A keyed magnet rotor must be held on the end of a motor shaft in a dry housing. The rotor's hub has a Ø22 bore with a keyway reaching 13.8 mm from the axis, and the Ø22 shaft ends 2 mm below the hub's face, with an M8 thread in its end. This piece lies on that face, at the bottom of a Ø52 recess 44 mm deep, under the head of an M8 cap screw tightened to 12 N m, about 7.5 kN. It turns at 900 r/min, and 30 are needed a year.

The washer bridges the hub's bore, so it bends like a plate: the screw pushes near the middle and the hub holds it farther out. The head presses at a mean radius of 5.5 mm and the hub supports it from about 11.5 mm.

With 4 mm of thickness the mean bending stress is 7,500 × 6 / 2π / (15.5 × 4² / 6) = 173 MPa, below the 205 MPa or so at which 316 yields; only the edge of the hole sees more and can yield a little.

The outside is Ø40. That covers the keyway, so the key cannot creep out, and leaves 6 mm all round in the recess. Because the shaft ends 2 mm short, the whole clamp force goes into the hub.

It is turned from 316 bar with a 9 mm hole. This steel does not rust, and the magnets hardly pull on it while it is being fitted.

The part in CadQuery (millimetres):

```python
"""End washer."""

import cadquery as cq

CLEARANCE = {3: 3.4, 4: 4.5, 5: 5.5, 6: 6.6, 8: 9}
FINE_EDGE = 0.3
END_SCREW, WASHER_R, WASHER_THICK = 8, 20, 4

washer = (
    cq.Workplane("XY")
    .circle(WASHER_R)
    .circle(CLEARANCE[END_SCREW] / 2)
    .extrude(WASHER_THICK)
    .edges("%CIRCLE")
    .chamfer(FINE_EDGE)
)

result = washer
```
